Design the arm that carries a reading lamp's tilting joint out from its wall base. Distances are from the wall and from the arm's level axis at the base.
- At the base, a collar screws on with its front face at 33.5. Behind the base an M10 × 1 nut, through which the arm is earthed, ends at 14.2, and a cord grip needs 4 more of the same thread. The grip reaches 4 past the arm's end and must clear a steel plate 1.5 thick.
- The joint's M10 × 1 socket faces down, 165 from the wall, with its mouth 32 above the axis. It is threaded 7.5 deep and wants 6 engaged.
- A wire sleeve 4 across runs inside from end to end and must not chafe.
- A 20 N bag may hang 215 from the wall, and the lamp's own weight, about 3 N, with it.
- In full view, dry room, 2,000 a year.

The bag decides the section. At the collar's front it and the lamp make (20 + 3) × (215 − 33.5) = 4,175 N mm, just where the thread thins the arm. Brass tube of 10 × 1.5 keeps a section modulus of 39 mm³ under the M10 × 1 thread, so it sees 107 MPa. That is fine for drawn tube but about where soft tube yields, so the temper matters: order the tube half-hard.

One bend turns the tube from level to upright. Its radius is 25, 2.5 diameters, which C260 takes in draw-bending, and the 7 mm bore leads the 4 mm sleeve round gently. Square edges at the bore's ends would chafe the sleeve, which runs over the one in the joint. Both are rounded by 0.5 after threading, before any wire goes in, which leaves 0.4 of flat end inside the thread's root.

The tube starts 9.7 from the wall, which gives the cord grip its thread and keeps it off the steel plate. The root thread is 23.8 long and ends at the collar's face, so none shows. The upper end rises 38, 6 into the socket, with 6.5 threaded on a straight length of 13. The tube is lacquered after bending, with both threads masked, since the earth path runs through them.

The part in OpenSCAD (millimetres):

```openscad
// Wall tube. z runs out from the wall and y up; z = 0 is the tube's wall end, 9.7 from the wall.

$fn = 96;
eps = 0.01;

POCKET_DEPTH = 23;
TUBE_D = 10;
BEND_R = 25;
TUBE_WALL = 1.5;
BORE_EDGE = 0.5;  // rounds both ends of the bore, so that they don't chafe the wire sleeve
ENGAGED = 6;
// the joint's pivot, from the wall and above the arm's level axis
REACH = 165;
RISE = 51;
WASHER_T = 2.5;
TAG_T = 0.5;
LOCK_T = 0.8;
ARM_NUT_T = 5;
GRIP_THREAD = 4.5;
ARM_NUT_Z = POCKET_DEPTH - WASHER_T - TAG_T - LOCK_T - ARM_NUT_T;
TUBE_START = ARM_NUT_Z - GRIP_THREAD;
NECK_L = 19;
WALL_TUBE = [REACH - TUBE_START, RISE - NECK_L + ENGAGED];

// Circle of radius r about [0, y, z], tilted from z towards y
function ring(y, z, tilt, r) = [
    for (i = [0 : $fn - 1])
        let (a = 360 * i / $fn)
        [r * cos(a), y + r * sin(a) * cos(tilt), z - r * sin(a) * sin(tilt)]
];

// Round stock that runs along z and turns a right angle to y.
// end lists [depth, radius] from either end face inwards; the last radius runs on through the bend.
module elbow(end, run, rise, radius) {
    last = len(end) - 1;
    steps = $fn / 2;
    rings = [
        for (e = end) ring(0, e[0], 0, e[1]),
        for (i = [0 : steps])
            let (t = 90 * i / steps)
            ring(radius * (1 - cos(t)), run - radius * (1 - sin(t)), t, end[last][1]),
        for (i = [last : -1 : 0]) ring(rise - end[i][0], run, 90, end[i][1])
    ];
    top = (len(rings) - 1) * $fn;

    polyhedron(
        points = [for (points = rings) for (p = points) p],
        faces = [
            [for (i = [0 : $fn - 1]) i],
            for (k = [0 : len(rings) - 2])
                for (i = [0 : $fn - 1])
                    let (a = k * $fn + i, b = k * $fn + (i + 1) % $fn)
                    [a, a + $fn, b + $fn, b],
            [for (i = [$fn - 1 : -1 : 0]) top + i]
        ],
        convexity = 4
    );
}

// End of the bore, flared by a quarter round
function bore_end(r, edge, steps = 8) = [
    [-eps, r + edge],
    for (i = [0 : steps])
        let (a = 90 * i / steps)
        [edge * (1 - cos(a)), r + edge * (1 - sin(a))]
];

difference() {
    elbow([[0, TUBE_D / 2]], WALL_TUBE[0], WALL_TUBE[1], BEND_R);
    elbow(bore_end(TUBE_D / 2 - TUBE_WALL, BORE_EDGE), WALL_TUBE[0], WALL_TUBE[1], BEND_R);
}
```
